Bearing for a belt pulley on a concrete mixer: the pulley turns at 388 rpm on a fixed steel journal, 21.92 mm in diameter.

The pulley is cast aluminium, with a 28 mm bore 56 mm long. On the journal it runs between a steel shoulder and a steel washer, 58.5 mm apart, with the pulley midway. The aluminium must not rub on either. Grease is fed through the journal at its middle.

Two belts pull the pulley in opposite directions, on different planes. What remains is about 320 N in normal running and 940 N in a stall, acting 25 mm from the middle, toward the shoulder. Dust and cement are about, and greasing will be irregular. The part should be cheap to replace, and cheaper than a pair of sealed ball bearings. Provide for 1,500 a year.

A plain sleeve of phosphor bronze, greased, stands dust and poor lubrication and costs little to turn.

The load sits near one end, so I don't count on the full length. A force 4 mm from the end is carried by roughly the last 12 mm: 320 / (22 × 12) = 1.2 MPa running, and 3.6 MPa in a stall. Bronze bears that, though this end will wear first and regular greasing matters.

The sleeve is 58 mm long, so it stands 1 mm out of the pulley at each end. Bronze, not aluminium, then meets the shoulder and the washer, with 0.5 mm of end play. Outside it is 28.07 mm, a press fit of 0.07 mm in the 28 mm bore, which keeps it turning with the pulley. The bore is 22.04 mm before pressing, 0.12 mm over the journal, because the press fit closes it a little and grease needs room. Both ends have 0.5 mm chamfers, to start the pressing.

CAD program (FreeCAD, mm):

```python
"""Pulley bush."""

import FreeCAD as App
import Part
from FreeCAD import Vector


STEP_LENGTH = 56
PULLEY_BUSH = (28.07, 22.04, STEP_LENGTH + 2)


def sleeve(d, bore, length):
    body = Part.makeCylinder(d / 2, length).cut(Part.makeCylinder(bore / 2, length))
    rims = [e for e in body.Edges if isinstance(e.Curve, Part.Circle)]
    return body.makeChamfer(0.5, rims)


result = sleeve(*PULLEY_BUSH)
Part.show(result)
```
